A robot vacuum rests its front on a swivelling caster, and this part carries the wheel and turns with it. Heights run from the robot's flat underside, positive towards the floor, which is at +13 mm. The part turns in a round socket, 50 mm across at the underside, whose floor is at −18 mm. A 4 mm steel stem on the swivel axis runs in a plain hole in that floor; its head, 6.4 mm across and 1.2 mm thick, ends at −9.5 mm. The barrel wheel, 22 mm in diameter and 22 mm long, turns on a 3 × 28 mm steel pin at +2 mm, 9 mm off the swivel axis. It carries 12 N and takes 15 N from the front at carpet edges, among hair and grit. 100,000 are needed a year.

The part turns against the socket's floor all its life, so I mould it in acetal, which slides well without grease.

A 9 mm hub reaches down to 0.1 mm from the socket's floor, so the 12 N pass straight into that floor. The hub's 3.92 mm bore grips the 4 mm stem.

The body is a 2 mm shell, 47 mm across, which leaves at least 1.2 mm to the socket for grit to fall through. It ends in a dome 6.3 mm past the underside, clear of the floor. The wheel's pocket is 23 mm wide, 0.5 mm more than the wheel on each side.

The pin snaps into two seats through slots 2.6 mm wide. The slots open towards the floor, so the robot's weight presses the pin home. The pin's seats strip off their core, and the mould needs no slides. Three short ribs stand on the dome ahead of the trailing wheel.

The stem's head has a radius of 3.2 mm, but the pocket's front wall stands only 3.0 mm from the swivel axis. If the head's 6.8 mm seat ended at the pocket, the head would hit that wall by 0.2 mm, and the seat would cut 0.4 mm under it, where the mould can't release it. So the seat runs on through the pocket and out towards the floor, and widens by 1° a side as the pocket does; the wall keeps 1.6 mm there.

The part in FreeCAD (millimetres):

```python
"""Caster turret. Z is the swivel axis and points to the floor; the robot's underside lies at z = 94 (DECK)."""

import math
import FreeCAD as App
import Part
from FreeCAD import Vector

DECK = 94
SOCKET_D = 50
SOCKET_FLOOR = 76
TRAIL = 9
CASTER_Z = 96
CASTER_D = 22
CASTER_W = 22
STEM_D = 4
STEM_HEAD_Z = 84.5


def tan(degrees):
    return math.tan(math.radians(degrees))


def rect(limits, z, r=0):
    x0, x1, y0, y1 = limits
    if not r:
        return Part.makePolygon([Vector(x0, y0, z), Vector(x1, y0, z), Vector(x1, y1, z), Vector(x0, y1, z), Vector(x0, y0, z)])
    centres = [(x0 + r, y0 + r, 180), (x1 - r, y0 + r, 270), (x1 - r, y1 - r, 0), (x0 + r, y1 - r, 90)]
    arcs = [Part.makeCircle(r, Vector(x, y, z), Vector(0, 0, 1), a, a + 90) for x, y, a in centres]
    edges = []
    for a, b in zip(arcs, [*arcs[1:], arcs[0]]):
        edges += [a, Part.makeLine(a.Vertexes[-1].Point, b.Vertexes[0].Point)]
    return Part.Wire(edges)


def block(limits, z0, z1, r=0, draft=0.6):
    """A block from z0 to z1. It has its size at z0 and narrows by the draft, or widens if that is negative."""
    x0, x1, y0, y1 = limits
    d = abs(z1 - z0) * tan(draft)
    end = rect((x0 + d, x1 - d, y0 + d, y1 - d), z1, r - d if r else 0)
    return Part.makeLoft([rect(limits, z0, r), end], True, True)


def peg(at, z0, z1, d, draft=0.6):
    """A round of diameter d at z0, which narrows toward z1."""
    base, axis, height = Vector(*at, z0), Vector(0, 0, math.copysign(1, z1 - z0)), abs(z1 - z0)
    if not draft:
        return Part.makeCylinder(d / 2, height, base, axis)
    return Part.makeCone(d / 2, d / 2 - height * tan(draft), height, base, axis)


def bore(at, z0, z1, d):
    return peg(at, z0, z1, d, 0)


def across(points, x0, x1):
    """A section given in y and z, drawn along x."""
    wire = Part.makePolygon([Vector(x0, y, z) for y, z in [*points, points[0]]])
    return Part.Face(wire).extrude(Vector(x1 - x0, 0, 0))


def turned(points, arcs=()):
    """A half section (r, z) revolved about Z. arcs: the points that are an arc's middle."""
    p = [Vector(0, -r, z) for r, z in points]  # the seam lies at -y, where the pocket is open
    edges = []
    for k, (a, b) in enumerate(zip(p, [*p[1:], p[0]])):
        if k in arcs:
            edges.append(Part.Arc(p[k - 1], a, b).toShape())
        elif k + 1 not in arcs:
            edges.append(Part.makeLine(a, b))
    return Part.Face(Part.Wire(edges)).revolve(Vector(0, 0, 0), Vector(0, 0, 1), 360)


def both(*solids):
    """Each solid and its mirror image across the middle plane."""
    return [*solids, *(s.mirror(Vector(0, 0, 0), Vector(1, 0, 0)) for s in solids)]


def lead_in(at, mouth, toward, d, size=0.3):
    """The chamfer at the mouth of a bore of diameter d."""
    return peg(at, mouth, mouth + math.copysign(size + 0.05, toward - mouth), d + 2 * size, 45)


def turret_form(inset):
    r, half = SOCKET_D / 2 - 1.5 - inset, CASTER_W / 2 + 0.5 + inset
    form = turned([(0, SOCKET_FLOOR + 4), (r, SOCKET_FLOOR + 4), (r - 0.2, DECK - 1.5 - inset * 0.6), (r - 9 + inset * 0.5, DECK + 4 - inset), (5, DECK + 6.3 - inset), (0, DECK + 6.3 - inset)], arcs=[3])
    return form.cut(block((-half, half, -40, CASTER_D / 2 - TRAIL + 1 + inset), STEM_HEAD_Z - 0.5 - inset, DECK + 9, 2 + inset, -1))


pocket, half = STEM_HEAD_Z - 0.5, CASTER_W / 2
turret = turret_form(0).cut(turret_form(2))
cheeks = [c.common(turret_form(1)) for c in both(block((half + 1, half + 5.5, -TRAIL - 3.5, -TRAIL + 3.5), DECK + 8, CASTER_Z - 4.5))]
ribs = [across([(3.4, DECK + 4), (3.4, DECK + 8.2 - abs(x) / 7), (6, DECK + 8.2 - abs(x) / 7), (17.5 - abs(x) / 4, DECK + 1.9), (10, DECK + 3.3)], x - 1.1, x + 1.1) for x in (-8, 0, 8)]
turret = turret.fuse([*cheeks, *ribs, peg((0, 0), pocket - 1, SOCKET_FLOOR + 0.1, 9)]).removeSplitter()

# the head's seat runs out through the pocket, so that the head clears its front wall and the mould opens
for tool in (
    bore((0, 0), SOCKET_FLOOR, pocket, STEM_D - 0.08),
    peg((0, 0), STEM_HEAD_Z - 1.2, DECK + 9, 6.8, -1),
    lead_in((0, 0), STEM_HEAD_Z - 1.2, 0, STEM_D - 0.08),
):
    turret = turret.cut(tool)

# the axle snaps in
axle = Part.makeCylinder(3.02 / 2, 2 * (half + 3.2), Vector(-half - 3.2, -TRAIL, CASTER_Z), Vector(1, 0, 0))
slot = block((-half - 3.2, half + 3.2, -TRAIL - 1.3, -TRAIL + 1.3), CASTER_Z, DECK + 9, draft=-1)
turret = turret.cut(axle).cut(slot)

result = turret.removeSplitter()
Part.show(result)
```
